Twelve 3.5-inch drives plug into this board at the back of a drawer, and all their cooling air, 30 l/s, must pass it. Positions are x from the centre and z up from the drawer's floor. The drive sockets, 44 x 6.4 mm, are centred at x −173.9, −66.9, 40.1 and 147.1, z 4, 31.7 and 59.4. M3 tapped lugs stand at x −101, 6 and 113, z 17.4 and 71.4, and at x ±207.5, z 13.4 and 63.4. The drawer is 427 mm wide inside and 82.8 mm high. The board takes in 12 V, feeds 9 W to each drive and passes current on to a second drawer, 19 A in all. Two drawers per server make 40,000 boards a year.

The board has to be a stiff socket carrier and an air grille at once. It is 2 mm FR-4, 425 x 81.5 mm, which leaves 1 mm at each side of the drawer.

Each drive has its own window of 60 x 13 mm just above its socket. The twelve windows open about 9,300 mm², so 30 l/s passes at about 3.2 m/s. The sockets leave little room for taller windows: 3.1 mm of board remains below each window and 5.2 mm up to the next socket. Between the columns 47 mm of solid board remains for the 12 V copper. Window corners are rounded to 2 mm for the router.

Ten 3.2 mm holes match the lugs. They lie along both ends and beside each partition, so the board is held near every column where drives push on it.

The model, in CadQuery:

```python
"""Backplane, drawn lying flat: y is the height, counted from 2.6 mm below the drawer's floor."""

import cadquery as cq

T = 1
COLUMN = 107
ROW = 27.7
BAY_IN = 2 * COLUMN - T / 2
PAN_Z = 2.6
DIVIDERS = (-COLUMN, 0, COLUMN)
ROWS = [PAN_Z + 13.8 + k * ROW for k in range(3)]
SLOTS = [((i - 1.5) * COLUMN, z) for i in range(4) for z in ROWS[::-1]]
BACKPLANE_T = 2
BACKPLANE_X = 212.5
BACKPLANE_Z = (3, 84.5)
DIVIDER_LUG_Z, WALL_LUG_Z, LUG_REACH = (20, 74), (16, 66), 6  # the backplane's seats
BACKPLANE_SCREWS = [(x + LUG_REACH, z) for x in DIVIDERS for z in DIVIDER_LUG_Z] + [
    (side * (BAY_IN - LUG_REACH), z) for side in (-1, 1) for z in WALL_LUG_Z
]
AIR_WINDOW = (60, 13)
AIR_Z = [z + 3 for z in ROWS]

windows = (
    cq.Workplane("XY")
    .pushPoints([(x, z) for x, _ in SLOTS[::3] for z in AIR_Z])
    .rect(*AIR_WINDOW)
    .extrude(BACKPLANE_T)
    .edges("|Z")
    .fillet(2)
)

board = (
    cq.Workplane("XY")
    .moveTo(0, sum(BACKPLANE_Z) / 2)
    .rect(2 * BACKPLANE_X, BACKPLANE_Z[1] - BACKPLANE_Z[0])
    .extrude(BACKPLANE_T)
    .edges("|Z")
    .fillet(1)
    .cut(windows)
    .pushPoints(BACKPLANE_SCREWS)
    .circle(3.2 / 2)
    .cutThruAll()
)

result = board
```
